Two spray barrels tilt together on a base whose underside lies 36 mm above the tilt axis; all positions are from that axis. Pivot lugs meet the underside 78 to 83 mm out on each side, from 42 mm ahead to 8 mm behind, and an actuator pushes up with 750 N at 85 mm ahead, against a load at the barrels' mouths, 235 mm ahead. On top stand a bulkhead 95 mm ahead, a V-shaped nose with its apex at 212 mm, and two 2 mm webs, 113 mm high and 75 mm out on each side, which are welded on from the bulkhead to 18 mm ahead; a hood, ending 38 mm behind round a 1 mm grille, has walls that start 333 mm apart and lean out by 25°, with M4 screws 72 mm ahead and 4 mm behind. Two 22 mm sockets hang 23 mm ahead, 45 and 112 mm to the right as seen from the front, and an M4 hose fitting 77 mm ahead, 112 mm to the left; it is wet with disinfectant, and ten are made a year.

Pivots, actuator, bulkhead, nose and hood all meet this piece, so it is one laser-cut sheet of 2 mm 304, which welds to its neighbours and stands the wet, except from chlorine bleach, which pits it; a label where the disinfectant is filled in must forbid bleach.

Each side is folded up into a 32 mm lip that leans out by 25°, flat against the hood's wall. The lips also stiffen the base. The pivots react with about 750 x (1 - 85/235) = 480 N. Just behind the actuator that makes up to 480 x 0.085 = 41 N m. The lips start only 3 mm ahead of the actuator, too late to help there, so the two webs, whose front edges are welded to the bulkhead, carry it: with 2 x 2 x 113²/6 = 8500 mm³ they see about 5 MPa. A flat sheet alone would see 184 and bend visibly.

In front the sheet runs to a V with its point 220 mm ahead before rounding, which leaves a ledge round the nose for the weld. The point is rounded to 6 mm, since people walk past it.

Clinch nuts go into four 5.4 mm holes in the lips and one in the base, so the hood and the hose fitting come off with hex keys alone. Two 22.5 mm holes take the sockets.

The model, in CadQuery:

```python
"""Cradle. The head's base: a V-shaped prow, and a lip on each side for the hood."""

import math
import cadquery as cq

PANEL_HOLE = 22.5  # IEC 60947-5-1 mounting hole, for M22 x 1.5 bodies
FAN_LEAD_X = (45, 112)
FAN_SOCKET_Y = -23
BULKHEAD_Y = -95
FAN_LEN = 80
BULKHEAD_T = 3
CRADLE_UP, CRADLE_T, PROW_Y, PROW_HALF = 36, 2, -220, 163
PROW_RAKE = 0.8  # the prow and the nose fall back so much for each mm outward
HOOD_HALF = 187
HOOD_HIP = 80
HOOD_LEAN = 25
HOOD_SCREW_Y, HOOD_SCREW_UP, CRADLE_LIP = (-72, 4), 19, 32
CRADLE_HALF = HOOD_HALF - (HOOD_HIP - CRADLE_UP) * math.tan(math.radians(HOOD_LEAN))
FILTER_T, PLENUM = 20, 29  # an air filter fills the hood's rear end; PLENUM is the gap between it and the barrels' fans
FILTER_Y = BULKHEAD_Y + BULKHEAD_T + FAN_LEN + PLENUM
HOOD_BACK_Y = FILTER_Y + FILTER_T
SPLITTER_AT = (-112, -77)
SIDES = (-1, 1)


def both_sides(half):
    """An outline from its right half."""
    return [*half, *[(-x, y) for x, y in reversed(half) if x]]


CLINCH_M4_HOLE = 5.4


def on_lip(up):
    """A point on the outside of the cradle's right lip."""
    return CRADLE_HALF + up * math.sin(math.radians(HOOD_LEAN)), CRADLE_UP + up * math.cos(math.radians(HOOD_LEAN))


LIP_OUT = cq.Vector(math.cos(math.radians(HOOD_LEAN)), 0, -math.sin(math.radians(HOOD_LEAN)))
CRADLE_TOP = CRADLE_UP + CRADLE_T

# Folded sheet, bent to an inside radius of one thickness
tip_x, tip_z = on_lip(CRADLE_LIP)
section = both_sides([
    on_lip(0),
    (tip_x, tip_z),
    (tip_x - CRADLE_T * LIP_OUT.x, tip_z - CRADLE_T * LIP_OUT.z),
    (CRADLE_HALF - CRADLE_T * math.tan(math.radians(90 - HOOD_LEAN) / 2), CRADLE_TOP),
])
sheet = (
    cq.Workplane("XZ", origin=(0, HOOD_BACK_Y, 0))
    .polyline(section).close()
    .extrude(HOOD_BACK_Y - BULKHEAD_Y - 7)
    .edges("|Y").edges(">>Z[1]").fillet(CRADLE_T)
    .edges("|Y").edges("<Z").fillet(2 * CRADLE_T)
)

prow = (
    cq.Workplane("XY", origin=(0, 0, CRADLE_UP))
    .polyline(both_sides([(0, PROW_Y), (PROW_HALF, PROW_Y + PROW_RAKE * PROW_HALF), (PROW_HALF, 0)])).close()
    .extrude(CRADLE_T)
    .edges("|Z").edges("<Y").fillet(6)
)

top = cq.Workplane("XY", origin=(0, 0, CRADLE_TOP))
part = (
    sheet.union(prow)
    .copyWorkplane(top)
    .pushPoints([(x, FAN_SOCKET_Y) for x in FAN_LEAD_X])
    .hole(PANEL_HOLE)
    .copyWorkplane(top)
    .pushPoints([SPLITTER_AT])
    .hole(CLINCH_M4_HOLE)
)

# Hood screws
screw_x, screw_z = on_lip(HOOD_SCREW_UP)
for s in SIDES:
    lip = cq.Plane(
        origin=(s * (screw_x + LIP_OUT.x), 0, screw_z + LIP_OUT.z),
        xDir=(0, 1, 0),
        normal=(s * LIP_OUT.x, 0, LIP_OUT.z),
    )
    part = (
        part.copyWorkplane(cq.Workplane(lip))
        .pushPoints([(y, 0) for y in HOOD_SCREW_Y])
        .hole(CLINCH_M4_HOLE, CRADLE_T + 2)
    )

result = part
```
